Datum: own axis; Z to port from the motor's mid-width.

- Winds a toy boat's pull string, takes the spring's torque and drives the gear train.
- Bearings: 3.4 mm hole in the port wall, Z 4.6 to 6.5; 2.8 mm hole in the cover, Z −5.3 to −6.5.
- Mate: 10-tooth pinion, module 0.4, 20 degrees, shifted +0.2, 5 mm across, 11.6 mm away, Z 0.6 to 3.25. A larger wheel beside it starts at Z 3.25 and overlaps this gear.
- String: 0.6 mm, leaving near Z 0, end knot 1.8 mm. At least 230 mm in six turns.
- Spring: strip 3 x 0.15 mm at Z −5 to −2, with a straight inner end to be caught in the shaft. Torque up to 11 N mm.
- A yank at full stretch puts 50 N on the string.
- Assemblers must be able to wind it from outside the port wall.
- Greased, splashed. 100,000 a year.

Gear, drum and shaft turn together, so they are one acetal moulding, which runs well in plastic walls. At 11.6 mm centres the gear has 48 teeth. Its face ends at Z 2.8, 0.45 mm short of the overlapping wheel.

The groove has a 12.4 core and takes the string three wide and two deep: 2π x 6.8 x 6 = 256 mm. Two slides form it. The end knot sits in a dish in the gear and bears on a curved slot 1.1 wide.

A 0.6 slit through the 4.4 arbor catches the spring. It weakens the starboard journal, so it lies in line with the string's hole: a yank then bends the two halves edgewise. Half of 50 N, acting 0.75 mm from the shoulder, gives 19 N mm on about 1 mm³, or 19 MPa.

The port end is a 2.6 square, rounded to pass the bearing, and stands 3.1 mm out for a winding key.

The part in CadQuery (millimetres):

```python
"""Drum gear."""

from math import acos, cos, degrees, pi, radians, sin, tan
import cadquery as cq

DRAFT = 0.6
LEAD_IN = 0.3
END_PLAY = 0.15
MODULE, PRESSURE_ANGLE, BACKLASH, ROOT_CLEARANCE = 0.4, 20, 0.08, 0.12
MAIN_TEETH, MAIN_TIP = 48, 20
IDLER_PINION_TEETH = 10
IDLER_PINION_TIP = 5
SHIFT = 0.2  # profile shift of the idler's pinion, taken off the main gear
CENTRES_1 = MODULE * (MAIN_TEETH + IDLER_PINION_TEETH) / 2


def polar(radius, angle):
    return radius * cos(radians(angle)), radius * sin(radians(angle))


CASE_HALF, PORT_WALL, COVER_T = 6.5, 1.9, 1.2
PORT_IN, COVER_IN = CASE_HALF - PORT_WALL, COVER_T - CASE_HALF
PORT_SHOULDER, COVER_SHOULDER = PORT_IN - END_PLAY, COVER_IN + END_PLAY
FLANGE_D, FLANGE_Z, FLANGE_T = 19.6, -1.8, 1
GROOVE_W, GROOVE_FLARE, GEAR_W = 1.8, 2, 1.8
GROOVE_Z = FLANGE_Z + FLANGE_T + GROOVE_W / 2
GEAR_Z = GROOVE_Z + GROOVE_W / 2
CORE_D, HOLLOW_D, DISH_D, DISH_DEEP = 12.4, 10.2, 16, 0.8
ARBOR_D, PORT_JOURNAL_D, COVER_JOURNAL_D = 4.4, 3.2, 2.6
SQUARE, SQUARE_R, SQUARE_L, COVER_STUB_L = 2.6, 0.6, 3.1, 1
SLIT_W, SLIT_MOUTH = 0.6, 1.1  # takes the spring's inner end
PORT_HUB_D, WEB_T = 4.4, 1
WEB_RIBS, WEB_RIB_T, WEB_RIB_ANGLE = 3, 0.8, 30  # they back the spring's inner coils
EYELET_R, EYELET_W, EYELET_SPAN = 4, 1.1, 35  # the curved slot in the web, on which the string's knot bears
MARK_D, MARK_R = 1.5, 4.8  # ejector marks in the dish
CORD_HOLE_D = 1
EJECTOR_DEEP = 0.15
SLOPE = tan(radians(DRAFT))


def gear_outline(teeth, tip_d, reach, shift=0, thinned=0):
    """The section of an involute spur gear, with one tooth on +X. reach: how near its axis the mate's tips come."""
    pitch_r, angle, step = MODULE * teeth / 2, radians(PRESSURE_ANGLE), 360 / teeth
    base_r, root_r, tip_r = pitch_r * cos(angle), reach - ROOT_CLEARANCE, tip_d / 2
    fillet_r = root_r + MODULE / 4  # where the round root meets the flanks
    middle_r = (fillet_r + tip_r) / 2
    thickness = MODULE * (pi / 2 + 2 * shift * tan(angle)) - thinned

    def half_angle(r):
        roll = acos(base_r / r)
        return degrees(thickness / (2 * pitch_r) + tan(angle) - angle - tan(roll) + roll)

    foot, middle, tip = half_angle(fillet_r), half_angle(middle_r), half_angle(tip_r)
    outline = cq.Workplane("XY").moveTo(*polar(fillet_r, -foot))
    for k in range(teeth):
        a = k * step
        outline = (
            outline.threePointArc(polar(middle_r, a - middle), polar(tip_r, a - tip))
            .lineTo(*polar(tip_r, a + tip))
            .threePointArc(polar(middle_r, a + middle), polar(fillet_r, a + foot))
            .threePointArc(polar(root_r, a + step / 2), polar(fillet_r, a + step - foot))
        )
    return outline.close()


def main_gear():
    return gear_outline(MAIN_TEETH, MAIN_TIP, CENTRES_1 - IDLER_PINION_TIP / 2, -SHIFT, BACKLASH)


def turned(points):
    """The solid that a profile of (radius, z) points sweeps about Z."""
    return cq.Workplane("XZ").polyline(points).close().revolve(360, (0, 0, 0), (0, 1, 0))


def groove(out_to):
    """The string's groove, which flares from the core out to that radius."""
    half = GROOVE_W / 2
    wide = half + (out_to - CORE_D / 2) * tan(radians(GROOVE_FLARE))
    return turned([
        (CORE_D / 2, GROOVE_Z - half), (out_to, GROOVE_Z - wide),
        (out_to, GROOVE_Z + wide), (CORE_D / 2, GROOVE_Z + half),
    ])


gear_face, stub_end = GEAR_Z + GEAR_W, -CASE_HALF - COVER_STUB_L
web_top = gear_face - DISH_DEEP
web_under, hollow_r = web_top - WEB_T, HOLLOW_D / 2
arbor_r, hub_r, port_r, cover_r = ARBOR_D / 2, PORT_HUB_D / 2, PORT_JOURNAL_D / 2, COVER_JOURNAL_D / 2

flange = cq.Workplane("XY", origin=(0, 0, FLANGE_Z)).circle(FLANGE_D / 2).extrude(FLANGE_T)
core = cq.Workplane("XY", origin=(0, 0, FLANGE_Z)).circle(CORE_D / 2).extrude(FLANGE_T + GROOVE_W)
gear = main_gear().extrude(GEAR_W).translate((0, 0, GEAR_Z))
drum = flange.union(core).union(gear).cut(groove(FLANGE_D))

# the gear's dish, and the hollow of the core behind its web
dish = turned([
    (0, web_top), (DISH_D / 2 - LEAD_IN, web_top), (DISH_D / 2, gear_face), (0, gear_face),
]).edges("<Z").fillet(LEAD_IN)
hollow = turned([
    (0, FLANGE_Z), (hollow_r + (web_under - FLANGE_Z) * SLOPE, FLANGE_Z), (hollow_r, web_under), (0, web_under),
]).edges(">Z").fillet(LEAD_IN)
ribs = (
    cq.Workplane("XY", origin=(0, 0, FLANGE_Z))
    .polarArray((hollow_r + arbor_r) / 2, WEB_RIB_ANGLE, 360, WEB_RIBS)
    .rect(hollow_r - arbor_r + WEB_RIB_T, WEB_RIB_T)
    .extrude(web_under - FLANGE_Z, taper=-DRAFT)
)
drum = drum.cut(dish).cut(hollow).union(ribs)

# shaft: starboard journal, spring arbor, hub, port journal and square end, by which a key can hold or wind it
shaft = turned([
    (0, stub_end),
    (cover_r - LEAD_IN, stub_end),
    (cover_r, stub_end + LEAD_IN),
    (cover_r, COVER_SHOULDER),
    (arbor_r - LEAD_IN, COVER_SHOULDER),
    (arbor_r - (FLANGE_Z - COVER_SHOULDER) * SLOPE, COVER_SHOULDER + LEAD_IN),
    (arbor_r, FLANGE_Z),
    (arbor_r + (web_under - FLANGE_Z) * SLOPE, web_under),
    (hub_r + (PORT_SHOULDER - web_top) * SLOPE, web_top),
    (hub_r, PORT_SHOULDER),
    (port_r, PORT_SHOULDER),
    (port_r, CASE_HALF),
    (0, CASE_HALF),
])
square = (
    cq.Workplane("XY", origin=(0, 0, CASE_HALF))
    .placeSketch(cq.Sketch().rect(SQUARE, SQUARE).vertices().fillet(SQUARE_R + SQUARE_L * SLOPE))
    .extrude(SQUARE_L, taper=DRAFT)
)
drum = drum.union(shaft).union(square)

# the slit, with a flared mouth, lies in line with the string's hole, so that a tug at the string's end bends the arbor's halves edgewise
side = [(SLIT_MOUTH / 2, stub_end), (SLIT_W / 2 + (FLANGE_Z + CASE_HALF) * SLOPE, -CASE_HALF), (SLIT_W / 2, FLANGE_Z)]
slit = (
    cq.Workplane("XZ")
    .polyline(side + [(-x, z) for x, z in side[::-1]])
    .close()
    .extrude(ARBOR_D, both=True)
)

# the string's way through the core and the web
cord_hole = (
    cq.Workplane("XZ", origin=(0, CORE_D / 2, GROOVE_Z))
    .circle(CORD_HOLE_D / 2)
    .extrude(CORE_D - HOLLOW_D)
)
eyelet_in, eyelet_out = EYELET_R - EYELET_W / 2, EYELET_R + EYELET_W / 2
eyelet = (
    cq.Workplane("XY", origin=(0, 0, web_under))
    .moveTo(*polar(eyelet_in, 90 - EYELET_SPAN))
    .threePointArc(polar(eyelet_in, 90 - EYELET_SPAN / 2), polar(eyelet_in, 90))
    .tangentArcPoint(polar(eyelet_out, 90), relative=False)
    .threePointArc(polar(eyelet_out, 90 - EYELET_SPAN / 2), polar(eyelet_out, 90 - EYELET_SPAN))
    .tangentArcPoint(polar(eyelet_in, 90 - EYELET_SPAN), relative=False)
    .close()
    .extrude(WEB_T)
)
marks = (
    cq.Workplane("XY", origin=(0, 0, web_top - EJECTOR_DEEP))
    .polarArray(MARK_R, WEB_RIB_ANGLE, 360, WEB_RIBS)
    .circle(MARK_D / 2)
    .extrude(2 * EJECTOR_DEEP)
)

result = drum.cut(slit).cut(cord_hole).cut(eyelet).cut(marks)
```
